Under the swinging coil of a hard drive lies a piece that carries one magnet, closes the magnetic circuit and holds up the yoke above. Origin is the pivot axis, heights from the base's seats. M2 screws stand at (−22.1, 9.8) and (−16.1, −18.7), with a third rest at (−0.4, −17.5). The magnet, 1.8 thick, covers radius 11.2 to 18.4 over 106°, centred on 215.4°, with its underside at 2.5. The upper yoke's underside is at 8.6. It rests on this piece near (−19.3, −11.4), and on two steel posts with 2.02 mm spigots at (3.7, −16.1) and (−22.0, 4.6), and is pulled down with 30 N. Coil and fork sweep out to radius 20.8 there. A stop pin needs free passage at (−14.8, 8.2). The flux density should stay below 1.8 T, and the air is sealed and clean. Quantity: 2,000,000 a year.

The piece conducts flux, so it is low-carbon steel, DC01. Nickel plating keeps it from rusting and shedding into the clean air. Stamping and one bend suit the number.

The magnet's height allows 2.5 mm of plate, and I use all of it; the flux density is then about 1.5 T, an estimate to be measured.

A leg is bent up at 210° to meet the upper yoke at 8.6 mm. It is 6.3 wide and 2.5 thick, in one piece with the plate, so the flux crosses only one joint there. Its inner face stands 21.15 mm from the pivot, just outside the sweep of the coil. The inside bend radius is 1.25 mm.

The post holes are 2.0 mm, a press fit for the 2.02 spigots. The screw holes are 2.2. With such small holes in thick plate, drilling is safer than punching. The outline steps back round the stop pin.

CAD program (CadQuery, mm):

```python
"""Lower yoke. The pivot axis stands at PIVOT, not at the origin; z = 0 is the underside, on the base's seats."""

from math import cos, radians, sin
import cadquery as cq

PIVOT = (-7.6, -77)
PARKED = 13.4
SWING = 44
FORK_HALF = 9.8
UPPER_YOKE_Z = 11
LOWER_YOKE_T, LOWER_YOKE_Z, YOKE_BEND_R = 2.5, 2.4, 1.25  # narrower than the upper yoke, and so thicker, to stay under 1.8 T
YOKE_SCREWS = [(-29.7, -67.2), (-23.7, -95.7)]
LEG_ROOT, LEG_ANGLE, LEG_EDGES = 19.9, 210, (-2.9, 3.4)  # from the pivot
KEY_POST = (-29.6, -72.4)
SPIGOT_D = 2
SLEEVE_D = 4
CLEAR = {1.6: 1.8, 2: 2.2}  # clearance holes


def polar(r, angle, centre=(0, 0)):
    return centre[0] + r * cos(radians(angle)), centre[1] + r * sin(radians(angle))


def swung(x, y, angle=PARKED):
    """Where a point lies that is given about the pivot, with x turned to this angle."""
    return polar(y, angle + 90, polar(x, angle, PIVOT))


def rounded_sheet(corners, t):
    """A flat piece from corners (x, y) or (x, y, radius)."""
    sheet = cq.Workplane("XY").polyline([c[:2] for c in corners]).close().extrude(t)
    for x, y, radius in (c for c in corners if len(c) == 3):
        sheet = sheet.edges("|Z").edges(cq.selectors.NearestToPointSelector((x, y, t / 2))).fillet(radius)
    return sheet


INNER_STOP = swung(-11.6, -FORK_HALF - SLEEVE_D / 2, PARKED + SWING)
LEG_X = LEG_ROOT + YOKE_BEND_R + LOWER_YOKE_T / 2
LEG_TOP = UPPER_YOKE_Z - LOWER_YOKE_Z
LOWER_YOKE = [(-31.8, -65, 1.5), (-31.8, -78, 2), swung(LEG_ROOT, LEG_EDGES[0] - LOWER_YOKE_T, LEG_ANGLE),
              swung(LEG_ROOT, LEG_EDGES[1] + LOWER_YOKE_T, LEG_ANGLE), (*swung(25.4, LEG_EDGES[1] + LOWER_YOKE_T, LEG_ANGLE), 1),
              (-24.8, -98, 1), (-0.9, -98, 1), (-0.9, -88.2, 1), (-9, -87.7, 3), (-12.5, -85.3, 3), (-12.7, -80.3, 3),
              (-17.4, -77.6, 2), (-17.5, -71.6, 1), (-24.9, -71.6, 1), (-27.4, -65, 1)]
POSTS = [INNER_STOP, KEY_POST]

top = cq.Workplane("XY", origin=(0, 0, LOWER_YOKE_T))
plate = (
    rounded_sheet(LOWER_YOKE, LOWER_YOKE_T)
    .copyWorkplane(top).pushPoints(POSTS).hole(SPIGOT_D)
    .copyWorkplane(top).pushPoints(YOKE_SCREWS).hole(CLEAR[2])
)

# the leg, bent up from the plate
outer_x, inner_x = LEG_X + LOWER_YOKE_T / 2, LEG_X - LOWER_YOKE_T / 2
bend_z = LOWER_YOKE_T + YOKE_BEND_R
leg = (
    cq.Workplane("XZ")
    .moveTo(LEG_ROOT - 1, 0)
    .lineTo(LEG_ROOT, 0)
    .tangentArcPoint((outer_x, bend_z), relative=False)
    .lineTo(outer_x, LEG_TOP)
    .lineTo(inner_x, LEG_TOP)
    .lineTo(inner_x, bend_z)
    .tangentArcPoint((LEG_ROOT, LOWER_YOKE_T), relative=False)
    .lineTo(LEG_ROOT - 1, LOWER_YOKE_T)
    .close()
    .extrude((LEG_EDGES[1] - LEG_EDGES[0]) / 2, both=True)
    .rotate((0, 0, 0), (0, 0, 1), LEG_ANGLE)
    .translate((*swung(0, sum(LEG_EDGES) / 2, LEG_ANGLE), 0))
)

result = plate.union(leg)
```
